Please design the far side of the truck's body. Measure forward from the bulkhead's rear face and up from the floor.

The bulkhead (0 to 25, up to 985) and the deck (25 to 262, at 331 to 356) both end 388 from the truck's middle. A 12 mm band, its outside at 400, butts on your front edge at 262, from 22 to 226 high. The hood is level at 987 as far as 115, then falls at 35°.

On the outside sit a lamp at (32, 915) with M4 screws 28 above and below and a thin lead, a stop button at (55, 850), and a rail with M5 screws at 60 and 220, 39 high. The button needs a 22.3 hole, clamps 1 to 5 mm, and has a 27 mm hexagon nut.

Shield the mast's lower fixings, which reach 36 behind the bulkhead; the carriage passes 135 behind. The deck lifts with 6.7 kN, shared with other supports. Dry halls, frequent knocks, 300 a year.

The bulkhead ends at 388 and the band's skin lies at 400, so 12 mm plate fills the step and stays flush. The load is small for that thickness, and S235 is enough. The outline is laser cut, follows the hood's 35° fall, and has 15 mm radii on the upper corners. It runs 60 behind the bulkhead's rear face, which covers the mast's fixings and stays well clear of the carriage.

A stop button cannot clamp 12 mm. A 42 mm recess from the inside leaves 4 mm there and gives the nut room.

The lamp gets two M4 threads and a 10 mm lead hole, and the rail two M5 threads. Between those, behind the rail, a 6.6 hole screws the loose plate to the machine table while its edges are broken by 0.5. The rail then hides it. A second screw, M8 through the lamp's lead hole, keeps the plate from turning on the first.

The lead hole starts only 2 mm in front of the bulkhead, and the M4 threads 5 mm. A fillet weld along the bulkhead's front would run into them, so this seam stops at 880 high and starts again at 950. Over 800 of it remain below the gap, where the deck's load comes in: even the whole 6.7 kN would put less than 9 N on each millimetre.

CAD program (CadQuery, mm):

```python
"""Far side plate: x runs forward from its rear edge, 60 behind the bulkhead's rear face, y up from the floor, and z inward from its outside."""

import math
import cadquery as cq

SIDES = (-1, 1)  # below and above the lamp's middle
CLEAR = {3: 3.4, 4: 4.5, 5: 5.5, 6: 6.6, 8: 9, 10: 11, 12: 13.5, 16: 17.5}  # ISO 273 holes
EDGE_BREAK = 0.5
BELLY = 22  # ground clearance
BODY_TOP = 987
WALL = 12  # side plates and band
SIDE_FRONT = 322
SLOPE_X, SLOPE = 175, 35  # where the top starts to fall, and its angle
SHOULDER = BODY_TOP - (SIDE_FRONT - SLOPE_X) * math.tan(math.radians(SLOPE))
BAND_TOP = 226
LAMP_AT = (92, 915)  # its holes lie close to the bulkhead, whose front weld is left out from 880 to 950 high
LAMP_SCREW = 28
STOP_AT, BUTTON_HOLE = (115, 850), 22.3  # IEC 60947-5-1 panel hole
STOP_PANEL, STOP_RECESS = 4, 42  # a stop button clamps a panel of 1 to 5, so its nut lies in a recess on the plate's inside
EDGE_Z = 39
EDGE_SIDE_X = (120, 280)

LAMP_SCREWS = [(LAMP_AT[0], LAMP_AT[1] + s * LAMP_SCREW) for s in SIDES]
TOOLING_HOLE = (sum(EDGE_SIDE_X) / 2, EDGE_Z)  # behind the edge rail: it screws the loose plate down while its edges are broken
SIDE_RAIL_HOLES = [(x, EDGE_Z) for x in EDGE_SIDE_X]

side = (
    cq.Workplane("XY")
    .polyline([(0, BELLY), (SIDE_FRONT, BELLY), (SIDE_FRONT, SHOULDER), (SLOPE_X, BODY_TOP), (0, BODY_TOP)])
    .close()
    .extrude(WALL)
    .edges("|Z")
    .filter(lambda edge: edge.Center().y > BAND_TOP)
    .fillet(15)
    .faces("|Z")
    .edges()
    .chamfer(EDGE_BREAK)
)

side = (
    side.copyWorkplane(cq.Workplane("XY", origin=(0, 0, WALL)))
    .pushPoints([STOP_AT])
    .cboreHole(BUTTON_HOLE, STOP_RECESS, WALL - STOP_PANEL)
    .pushPoints(LAMP_SCREWS)
    .hole(4)
    .pushPoints([LAMP_AT])
    .hole(10)
    .pushPoints([TOOLING_HOLE])
    .hole(CLEAR[6])
    .pushPoints(SIDE_RAIL_HOLES)
    .hole(5)
)

result = side
```
